- Job: in the toggle latch of a folding drone arm, join the hand lever to the sliding bolt.
- Bolt: a hardened 4 mm pin, 22 mm long, fixed in the link at its middle.
- Lever: turns on an M3 screw, 25.5 mm from the bolt.
- The lever is a channel 4.2 mm wide. With the latch shut, its side walls start 2 mm above the line between the pins, and its roof is 11.5 mm above. Nothing should hang below the walls between the two ends.
- At the bolt, the link also passes through a fork 4.8 mm wide.
- Load: 470 N of pull, when someone heaves on the open lever with 100 N.
- Outdoors, in damp grass. 1,800 needed a year.

A flat part with two precise holes suits laser cutting, with both eyes then drilled and reamed in one jig so that their distance holds. Stainless 304 needs no coating to rub off in the channel. It is 4 mm thick, which leaves 0.1 mm a side in the channel and 0.4 mm in the fork.

A straight strip would hang below the lever's walls. The link therefore arches: its middle is 5 mm wide and runs from 3 to 8 mm above the pin line, inside the channel and under its roof.

The arch puts the pull 5.5 mm off the strip's centre. At 470 N that gives 470/20 + 470 x 5.5/16.7 = 178 MPa, below the roughly 205 MPa at which 304 yields. The bolt's eye is 3.97 mm for a press fit; the screw's eye is 3.05 mm and turns freely. Both are countersunk on one face as a lead-in.

The model, in FreeCAD:

```python
"""Link."""

import math
import FreeCAD as App
import Part
from FreeCAD import Vector

LEAD_IN = 0.3
PIVOT_X = 6
BOLT_X = 18
BOLT_D = 4
PIN_PRESS = 0.03
LEVER_EYE = (37.5, -1)
LINK_T, LINK_W, LINK_END_R, LINK_ARCH = 4, 5, 3.7, 3  # it arches inside the lever
LINK_EYE = 3.05
LINK_LENGTH = math.dist((PIVOT_X + LEVER_EYE[0], LEVER_EYE[1]), (BOLT_X, 0))


def link_outline():
    end, radius, top = LINK_LENGTH, LINK_END_R, LINK_ARCH + LINK_W
    inner, outer = 2, 7  # corner radii of the arch
    inner_mid = inner * (1 - math.sqrt(0.5))
    outer_mid = outer * (1 - math.sqrt(0.5))

    # each run is a round end or corner: start, middle, end
    runs = [
        [(-radius, 0), (0, -radius), (radius, 0)],
        [(radius, LINK_ARCH - inner), (radius + inner_mid, LINK_ARCH - inner_mid), (radius + inner, LINK_ARCH)],
        [(end - radius - inner, LINK_ARCH), (end - radius - inner_mid, LINK_ARCH - inner_mid), (end - radius, LINK_ARCH - inner)],
        [(end - radius, 0), (end, -radius), (end + radius, 0)],
        [(end + radius, top - outer), (end + radius - outer_mid, top - outer_mid), (end + radius - outer, top)],
        [(outer - radius, top), (outer_mid - radius, top - outer_mid), (-radius, top - outer)],
    ]
    runs = [[Vector(x, y, 0) for x, y in run] for run in runs]
    edges = []
    for run, following in zip(runs, runs[1:] + runs[:1]):
        edges.append(Part.Arc(*run).toShape())
        edges.append(Part.LineSegment(run[-1], following[0]).toShape())
    return Part.Face(Part.Wire(edges))


def countersunk_hole(x, radius, sink_radius):
    """A through hole with a 90 degree countersink at the top."""
    depth = sink_radius - radius
    hole = Part.makeCylinder(radius, LINK_T, Vector(x, 0, 0))
    sink = Part.makeCone(radius, sink_radius, depth, Vector(x, 0, LINK_T - depth))
    return [hole, sink]


link = link_outline().extrude(Vector(0, 0, LINK_T))
for tool in countersunk_hole(0, (BOLT_D - PIN_PRESS) / 2, BOLT_D / 2 + LEAD_IN):
    link = link.cut(tool)
for tool in countersunk_hole(LINK_LENGTH, LINK_EYE / 2, LINK_EYE / 2 + LEAD_IN):
    link = link.cut(tool)

result = link.removeSplitter()
Part.show(result)
```
